A drum gripper's arm turns downward at its end, and this leg carries the claw there. The arm is a 30 mm square steel tube with a 22 mm square bore, whose corners have a radius of 4 mm. It is cut at 30° from square, so its end face is 34.6 mm long and 30 mm wide. Measured down the leg from the top of that face, the claw's load-bearing side is at 64 mm. The claw is 30 mm wide and 6 mm thick, with a tenon 14 mm wide and 3 mm long. At the tube's lower edge the drum bends the leg with 56 N m and pulls along it with 0.96 kN; 177 MPa is allowed. The leg drags over drum rims in damp workshops, and 1,800 are used each year.

Bending at the tube's lower edge sets the thickness. At 30 × 8.5 mm it gives 56 000 / 361 = 155 MPa, plus 4 MPa of pull. I laser cut the blank from 10 mm S355 plate and mill the rest in one set-up: the 1.5 mm left standing becomes a spigot of 24.2 × 21.4 mm that places the leg in the tube's slanted bore.

Weld grooves 3 mm deep run along the top and both sides. The side grooves end 31.5 mm down, short of the highly stressed section at 34.6 mm. A mortise 6.6 mm wide and 3.5 mm deep takes the claw's tenon and leaves 5 mm behind it. The leg is 75 mm long, which gives 5 mm below the claw for a fillet weld, and ends in a rounded nose 8 mm longer.

The part in FreeCAD (millimetres):

```python
"""Foot. Flat leg along x. Its inner face z = 0 lies on the tube's mitre, and has the spigot, the weld grooves and the claw's mortise."""

import FreeCAD as App
import Part
from FreeCAD import Vector
from math import cos, radians, sin, tan

JOINT_PLAY = 0.6  # between a spigot or tenon and its seat, before welding
LEAD = 0.5  # their lead-in
TUBE = 30
TUBE_WALL = 4
TUBE_BORE = TUBE - 2 * TUBE_WALL
BORE_CORNER = TUBE_WALL  # radius of the tube's inside corners, which the spigot must clear
MITRE = 30
FOOT_W = TUBE
FOOT_T = 8.5  # 56 N m and 158 MPa at the tube's heel, without the help of the fillet there; milled from plate of 10
FOOT_L = 75
FOOT_CORNER = 1
NOSE_L, NOSE_POINT, NOSE_R = 8, 45, 6  # the pointed nose below the foot: its length, each flank and its tip
LEDGE = 64  # from the top of the foot down to the face that carries the drum
BEVEL, BEVEL_L, BEVEL_OVER = 3, 28, 0.5  # weld grooves along the foot's top and sides; the cutter's point runs so far outside the edge
SPIGOT_H, SPIGOT_CORNER = 1.5, BORE_CORNER  # it enters the tube's slanted bore
SPIGOT_W = TUBE_BORE - JOINT_PLAY
SPIGOT_L = TUBE_BORE / cos(radians(MITRE)) - (SPIGOT_H - LEAD) * tan(radians(MITRE)) - JOINT_PLAY
SPIGOT_AT = TUBE_WALL / cos(radians(MITRE)) + (JOINT_PLAY + SPIGOT_L) / 2
CLAW_T = 6  # 13 N m and 72 MPa at its root
TENON_W, TENON_L = 14, 3  # it sits in the foot's mortise
MORTISE_W, MORTISE_SPAN, MORTISE_DEPTH = CLAW_T + JOINT_PLAY, TENON_W - 2, TENON_L + 0.5  # span: between the centres of its round ends
MORTISE_LEAD = 0.3
MORTISE_AT = LEDGE + CLAW_T / 2

apex = FOOT_L + NOSE_L + NOSE_R * (1 / sin(radians(NOSE_POINT)) - 1)
nose_root = (apex - FOOT_L) * tan(radians(NOSE_POINT))
groove = BEVEL + BEVEL_OVER

outline = [
    (apex, 0),
    (FOOT_L, nose_root),
    (FOOT_L, FOOT_W / 2),
    (0, FOOT_W / 2),
    (0, -FOOT_W / 2),
    (FOOT_L, -FOOT_W / 2),
    (FOOT_L, -nose_root),
]
points = [Vector(x, y, -FOOT_T) for x, y in outline]
foot = Part.Face(Part.makePolygon(points + points[:1])).extrude(Vector(0, 0, FOOT_T))
upright = [e for e in foot.Edges if abs(e.CenterOfMass.z + FOOT_T / 2) < 1e-4]
foot = foot.makeFillet(NOSE_R, [e for e in upright if e.CenterOfMass.x > FOOT_L + 1])
upright = [e for e in foot.Edges if abs(e.CenterOfMass.z + FOOT_T / 2) < 1e-4]
foot = foot.makeFillet(FOOT_CORNER, [e for e in upright if abs(e.CenterOfMass.y) > nose_root + FOOT_CORNER])

# weld grooves along the sides, each with a conical end
groove_end = Vector(BEVEL_L, FOOT_W / 2 + BEVEL_OVER, 0)
profile = Part.Face(Part.makePolygon([
    groove_end,
    groove_end + Vector(0, -groove, 0),
    groove_end + Vector(0, 0, -groove),
    groove_end,
]))
side_groove = profile.extrude(Vector(-2 * BEVEL_L, 0, 0))
side_groove = side_groove.fuse(profile.revolve(groove_end, Vector(0, 0, 1), 90)).removeSplitter()
foot = foot.cut(side_groove)
foot = foot.cut(side_groove.mirror(Vector(0, 0, 0), Vector(0, 1, 0)))

# weld groove along the top
profile = Part.Face(Part.makePolygon([
    Vector(0, -FOOT_W / 2, 0),
    Vector(0, -FOOT_W / 2, -BEVEL),
    Vector(BEVEL, -FOOT_W / 2, 0),
    Vector(0, -FOOT_W / 2, 0),
]))
foot = foot.cut(profile.extrude(Vector(0, FOOT_W, 0)))

# mortise
x1, x2 = MORTISE_AT - MORTISE_W / 2, MORTISE_AT + MORTISE_W / 2
y_end = MORTISE_SPAN / 2
y_tip = y_end + MORTISE_W / 2
slot = Part.Wire([
    Part.LineSegment(Vector(x2, -y_end, 0), Vector(x2, y_end, 0)).toShape(),
    Part.Arc(Vector(x2, y_end, 0), Vector(MORTISE_AT, y_tip, 0), Vector(x1, y_end, 0)).toShape(),
    Part.LineSegment(Vector(x1, y_end, 0), Vector(x1, -y_end, 0)).toShape(),
    Part.Arc(Vector(x1, -y_end, 0), Vector(MORTISE_AT, -y_tip, 0), Vector(x2, -y_end, 0)).toShape(),
])
mortise = Part.Face(slot).extrude(Vector(0, 0, -MORTISE_DEPTH))
foot = foot.cut(mortise)
mouth = [
    e for e in foot.Edges
    if abs(e.CenterOfMass.z) < 1e-4
    and abs(e.CenterOfMass.x - MORTISE_AT) < MORTISE_W / 2 + 0.1
    and abs(e.CenterOfMass.y) < y_tip
]
foot = foot.makeChamfer(MORTISE_LEAD, mouth)

# spigot
spigot = Part.makeBox(SPIGOT_L, SPIGOT_W, SPIGOT_H, Vector(SPIGOT_AT - SPIGOT_L / 2, -SPIGOT_W / 2, 0))
spigot = spigot.makeFillet(SPIGOT_CORNER, [e for e in spigot.Edges if abs(e.CenterOfMass.z - SPIGOT_H / 2) < 1e-4])
spigot = spigot.makeChamfer(LEAD, [e for e in spigot.Edges if abs(e.CenterOfMass.z - SPIGOT_H) < 1e-4])
foot = foot.fuse(spigot).removeSplitter()

result = foot
Part.show(result)
```
